A drag chain brings cables to the travelling ram of a screwdriving robot, and its fixed end must be carried by the robot's column. Zero is the column's side face, the upright T-slot in it, and the plane on which the chain's foot rests.

The slot takes M6 nuts at any height. The chain's centre runs 65 mm out from the face; its foot has four M5 holes, ±18 mm across the chain, 43 and 53 mm in front of the slot. The cables drop straight down on the chain's centre, 22 mm in front of the slot, in a bundle about 32 x 20 mm. A cabinet's roof lies 14 mm below the foot plane, and a wide plate overhangs 78 mm above it. Chain and cables, about 2 kg, press down with 20 N and push to and fro with 60 N. Three hundred a year are wanted.

A shelf beside a column is naturally an angle, so I cut 3 mm S235 by laser, bend it once and zinc it.

The upright is 82 mm wide and ends 65 mm above the foot plane, below the overhanging plate. Two M6 screws, 31 mm apart, hold it in the slot. The to-and-fro push acts 65 mm out and makes 3.9 N m, which the wide upright takes by bearing on the column's face.

The shelf reaches 106 mm out, just past the chain. A window of 48 x 31 mm with 8 mm corners lets the cables fall through with room on all sides. The foot's screws go in from above, into M5 clinch nuts pressed in from below, since nobody can hold a nut in the narrow gap over the cabinet.

At the bend, 20 N x 65 mm = 1,300 N mm acts on 123 mm³, or 11 MPa, so handling loads have ample reserve too.

CAD program (CadQuery, mm):

```python
"""Lower chain bracket. x = 0 is the column's face and z = 0 the foot plane, but y counts from the column's middle: the slot lies at y = 60. Out from the face is -x, and to the front is -y."""

import cadquery as cq


def four(a, b, b0=0):
    return [(i * a, b0 + j * b) for i in (-1, 1) for j in (-1, 1)]


CLEAR = {3: 3.4, 4: 4.5, 5: 5.5, 6: 6.6, 8: 9, 10: 11}
CLINCH_HOLE = 6.4
COLUMN_W = 120
SIDE_SLOT_Y = 60
CHAIN_X = -125
CHAIN_FIXED = (60, 261)
CHAIN_LIFT = 21
BRACKET_T = 3
LOWER_BRACKET = (0, 82, 305)
BRACKET_EDGE = -166
LOWER_SHELF_Z = CHAIN_FIXED[1] - CHAIN_LIFT
LOWER_BOLTS = [(SIDE_SLOT_Y, 258), (SIDE_SLOT_Y, 289)]
END_BOLTS, DROP_Y = four(18, 5, -48), 38

(y0, y1, z1), edge, t = LOWER_BRACKET, BRACKET_EDGE + COLUMN_W / 2, BRACKET_T
middle = CHAIN_X + COLUMN_W / 2
height = z1 - LOWER_SHELF_Z

# The bent sheet, with the inside radius t
bracket = (
    cq.Workplane("XZ", origin=(0, y0, 0))
    .moveTo(edge, -t)
    .lineTo(-2 * t, -t)
    .tangentArcPoint((0, t), relative=False)
    .lineTo(0, height)
    .lineTo(-t, height)
    .lineTo(-t, t)
    .tangentArcPoint((-2 * t, 0), relative=False)
    .lineTo(edge, 0)
    .close()
    .extrude(-(y1 - y0))
)

column_holes = (
    cq.Workplane("YZ", origin=(0, 0, -LOWER_SHELF_Z))
    .pushPoints(LOWER_BOLTS)
    .circle(CLEAR[6] / 2)
    .extrude(-t)
)
chain_holes = (
    cq.Workplane("XY", origin=(middle, CHAIN_FIXED[0], 0))
    .pushPoints(END_BOLTS)
    .circle(CLINCH_HOLE / 2)
    .extrude(-t)
)
drop = (
    cq.Workplane("XY", origin=(middle, DROP_Y + 1.5, 0))
    .rect(48, 31)
    .extrude(-t)
    .edges("|Z")
    .fillet(8)
)

result = bracket.cut(column_holes).cut(chain_holes).cut(drop)
```
